Inside a rotary air drive, a fixed partition divides the round chamber into two pressure spaces. Its stiff core exists already; the seal round its edge is to be designed.

- Chamber: 78 mm diameter, 28 mm wide, 4 mm corner radius.
- Inner side: a 35 mm hub turns against the seal, up to 270° back and forth at 345°/s. It flares at both ends with about a 3 mm radius.
- Core: PA6 with 30% glass fibre, 4.5 mm thick, ending 5 mm short of all these surfaces. From there a 2.5 mm tongue goes on to 1.5 mm from them, with fourteen 1.6 mm holes through it.
- Pressure up to 8 bar, from either side in turn; greased, filtered air.
- Drag must stay low, since it costs torque.
- -10 to 60 °C, 600 a year.

Pressure comes from both sides, so the seal has one lip toward each. The air in a chamber presses that chamber's lip onto the wall, and the seal needs little squeeze of its own. That keeps drag low.

I mould it in TPU straight over the core, which saves fitting it and lets it bond. It straddles the tongue, and material runs through the fourteen holes and joins its two sides. If the bond lets go, the seal is still held.

The body is 4.5 mm thick, level with the core, and stays 0.4 mm off the chamber's walls. Its flat inner face comes to 0.26 mm from the round hub. Each lip reaches 2 mm beyond it, tapers from about 0.75 to 0.6 mm, and is moulded 0.4 mm past the wall, so that it always starts in contact. The outline follows the chamber's round corners and the hub's flare, because a square corner would leave a leak there.

CAD program (build123d, mm):

```python
"""Partition seal."""

from functools import cache
from math import sqrt
from build123d import *

DRAFT = 0.6
CHAMBER_D, CHAMBER_W, CHAMBER_CORNER = 78, 28, 4
HUB_D = 35
HUB_CORNER = 3
BLADE_T, TONGUE_T = 4.5, 2.5  # each seal straddles a tongue on its core's edge
SEAL_GAP, SEAL_WRAP = 1.5, 5  # from the wall to the tongue, and to the step where the seal ends
ANCHOR_D, ANCHOR_GAP, ANCHOR_PITCH = 1.6, 3.4, 5  # holes in the tongue, through which the seal's two sides are one
HEEL_GAP, LIP_REACH, LIP_ROOT_T, LIP_TIP_T, LIP_BEND = 0.4, 2, 0.75, 0.6, 0.4  # the wall bends each lip back by LIP_BEND
GUSSETS, GUSSET_T, GUSSET_PITCH, ROOT_R = 3, 3, 6.5, 0.5
PARTITION_GUSSET = [(23.3, 0), (23.6, 11), (32.2, 14), (33, 0)]
PIN_D = 5
PIN_R = 28
PIN_SPREAD = 15
CORE_W = CHAMBER_W - 2 * SEAL_GAP
PINS = [(side * PIN_SPREAD / 2, PIN_R) for side in (1, -1)]
HANGING = (Align.CENTER, Align.CENTER, Align.MAX)


def drill(places, d, depth):
    with Locations(*places):
        Cylinder(d / 2, depth, align=HANGING, mode=Mode.SUBTRACT)


def on_top(points, z):
    return [Pos(x, y, z) for x, y in points]


def blade_outline(gap, y, start):
    """In the plane y, a gap away from the chamber's wall and floors. It begins at start or, without one, a gap away from the hub."""
    outer, inner = sqrt((CHAMBER_D / 2 - gap) ** 2 - y**2), start or sqrt((HUB_D / 2 + gap) ** 2 - y**2)
    with BuildSketch(Plane.XZ.offset(-y)) as outline:
        with Locations((inner, 0)):
            Rectangle(outer - inner, CHAMBER_W - 2 * gap, align=(Align.MIN, Align.CENTER))
        fillet(outline.vertices().group_by(Axis.X)[-1], max(CHAMBER_CORNER - gap, 1))
        if not start:
            fillet(outline.vertices().group_by(Axis.X)[0], max(HUB_CORNER - gap, 1))
    return outline.sketch


def inside_corners(part):
    borders = [edge for face in part.faces() for edge in face.edges()]
    return [edge for edge in part.edges() if sum(edge.is_same(border) for border in borders) == 2 and edge.is_interior]


def blade(gusset, start=None):
    """A web with gussets on both sides, and round its edge the tongue with the seal's anchor holes."""
    edge, tip = CHAMBER_W / 2 - ANCHOR_GAP, CHAMBER_D / 2 - ANCHOR_GAP
    ends = [tip] if start else [tip, HUB_D / 2 + ANCHOR_GAP]
    with BuildPart() as plate:
        with BuildSketch(Plane.XZ):
            with GridLocations(0, GUSSET_PITCH, 1, GUSSETS):
                Rectangle(CHAMBER_D, GUSSET_T)
        extrude(amount=HUB_D / 2, taper=DRAFT, both=True)
        with BuildSketch():
            Polygon(*[(x, -y) for x, y in gusset], *[(x, y) for x, y in gusset[::-1] if y], align=None)
        extrude(amount=CHAMBER_W, both=True, mode=Mode.INTERSECT)
        extrude(blade_outline(SEAL_WRAP, 0, start), amount=BLADE_T / 2, both=True)
        with BuildSketch(Plane.XZ) as anchors:
            with Locations(*[((HUB_D + CHAMBER_D) / 4, z) for z in (edge, -edge)]):
                with GridLocations(ANCHOR_PITCH, 0, 3, 1):
                    Circle(ANCHOR_D / 2)
            with Locations(*[(x, 0) for x in ends]):
                with GridLocations(0, ANCHOR_PITCH, 1, 4):
                    Circle(ANCHOR_D / 2)
        extrude(blade_outline(SEAL_GAP, 0, start) - anchors.sketch, amount=TONGUE_T / 2, both=True)
    return plate.part


def rounded_gussets(core):
    """Fillets where the gussets stand on the web."""
    span = (GUSSETS - 1) * GUSSET_PITCH / 2 + GUSSET_T / 2
    roots = [edge for edge in inside_corners(core.part) if abs(edge.center().Z) < span + 0.1 and abs(edge.center().Y) > BLADE_T / 2 - 0.1]
    fillet(roots, ROOT_R)


def lipped(start=None):
    """A blade of seal with a lip to each side, from which the core is then taken."""
    root, tip = BLADE_T / 2, BLADE_T / 2 + LIP_REACH
    under_root, under_tip = HEEL_GAP + LIP_ROOT_T, LIP_TIP_T - LIP_BEND
    with BuildPart() as seal:
        loft([blade_outline(gap, y, start) for gap, y in ((-LIP_BEND, -tip), (HEEL_GAP, -root), (HEEL_GAP, root), (-LIP_BEND, tip))], ruled=True)
        for side in (1, -1):
            under = ((under_root, side * root), (under_tip + (under_tip - under_root) / 10, side * (tip + LIP_REACH / 10)))
            loft([blade_outline(gap, y, start and start - 1) for gap, y in under], ruled=True, mode=Mode.SUBTRACT)
    return seal.part


PIN_HOLES, PIN_SLIP_D = [(y, x) for x, y in PINS], PIN_D + 0.1


@cache
def make_partition_core(drilled=True):
    with BuildPart() as partition:
        add(blade(PARTITION_GUSSET))
        rounded_gussets(partition)
        if drilled:
            drill(on_top(PIN_HOLES, CORE_W / 2), PIN_SLIP_D, CORE_W)
    return partition.part


@cache
def make_partition_seal():
    with BuildPart() as seal:
        add(lipped())
        add(make_partition_core(), mode=Mode.SUBTRACT)
    return seal.part


result = make_partition_seal()
```
